The motor needs a rating label that can be read from the side and from obliquely above, since the machine's frame may hide either view.

It goes on the painted stator stack, an octagon 56.4 mm over flats. Take one long corner of the body as datum: each flat beside it runs 22.1 mm from the corner's bend to the next one. The bend has a 1.5 mm radius and turns 45°. Along the shaft the painted stack is 52 mm long between two end caps, and the label must not cross either joint.

The body may reach 90 °C, and hands and cables rub against it. Each flat should offer a text field of at least 18 x 16 mm. We fit 20,000 a year.

One label folded round the corner serves both views with one piece to stick on. It is cut from 0.1 mm self-adhesive polyester film, which stands 90 °C and rubbing better than paper. A steel-rule die is cheap for a shape this simple.

Each leg is 21.5 mm long from the bend. That nearly fills the 22.1 mm flat but stops 0.6 mm before the next corner, where an edge would lift. The width along the shaft is 19 mm: enough for the text, and easy to place between the cap joints.

The fold follows the body's 1.5 mm radius, so the film lies on the paint all the way round. The four outer corners are rounded to 1.5 mm, as sharp ones peel first.

The model, in OpenSCAD:

```openscad
// Side label. One leg lies on z = 0 toward -x, the other is folded down round a corner of the body.

$fn = 96;
eps = 0.01;

BODY_R = 1.5;
POLES = 8;
POLE_ANGLE = 360 / POLES;
LABEL_T = 0.1;
// each leg runs on from the corner's bend
SIDE_LABEL_L = 19;
SIDE_LABEL_LEG = 21.5;
SIDE_LABEL_R = 1.5;

BEND_STEPS = ceil($fn * POLE_ANGLE / 360);

// A point of the bend, at radius r and angle a from the top
function bend(r, a) = [r * sin(a), r * cos(a) - BODY_R];

// The folded strip, seen from the side
module side_profile() {
    run = SIDE_LABEL_LEG * [cos(POLE_ANGLE), -sin(POLE_ANGLE)];
    outer = BODY_R + LABEL_T;
    polygon(concat(
        [[-SIDE_LABEL_LEG, 0], [-SIDE_LABEL_LEG, LABEL_T]],
        [for (i = [0 : BEND_STEPS]) bend(outer, POLE_ANGLE * i / BEND_STEPS)],
        [bend(outer, POLE_ANGLE) + run, bend(BODY_R, POLE_ANGLE) + run],
        [for (i = [BEND_STEPS : -1 : 0]) bend(BODY_R, POLE_ANGLE * i / BEND_STEPS)]
    ));
}

// What the rounding takes off the two corners at the end of the flat leg
module end_corners() {
    for (side = [0, 1])
        mirror([0, side, 0])
            translate([-SIDE_LABEL_LEG + SIDE_LABEL_R, SIDE_LABEL_L / 2 - SIDE_LABEL_R, -eps])
                linear_extrude(LABEL_T + 2 * eps)
                    difference() {
                        translate([-SIDE_LABEL_R - eps, 0])
                            square(SIDE_LABEL_R + eps);
                        circle(SIDE_LABEL_R);
                    }
}

// Turns a part round the corner of the body
module fold() {
    translate([0, 0, -BODY_R])
        rotate([0, POLE_ANGLE, 0])
            translate([0, 0, BODY_R])
                children();
}

difference() {
    rotate([90, 0, 0])
        linear_extrude(SIDE_LABEL_L, center = true)
            side_profile();
    end_corners();
    fold() rotate([0, 0, 180]) end_corners();
}
```
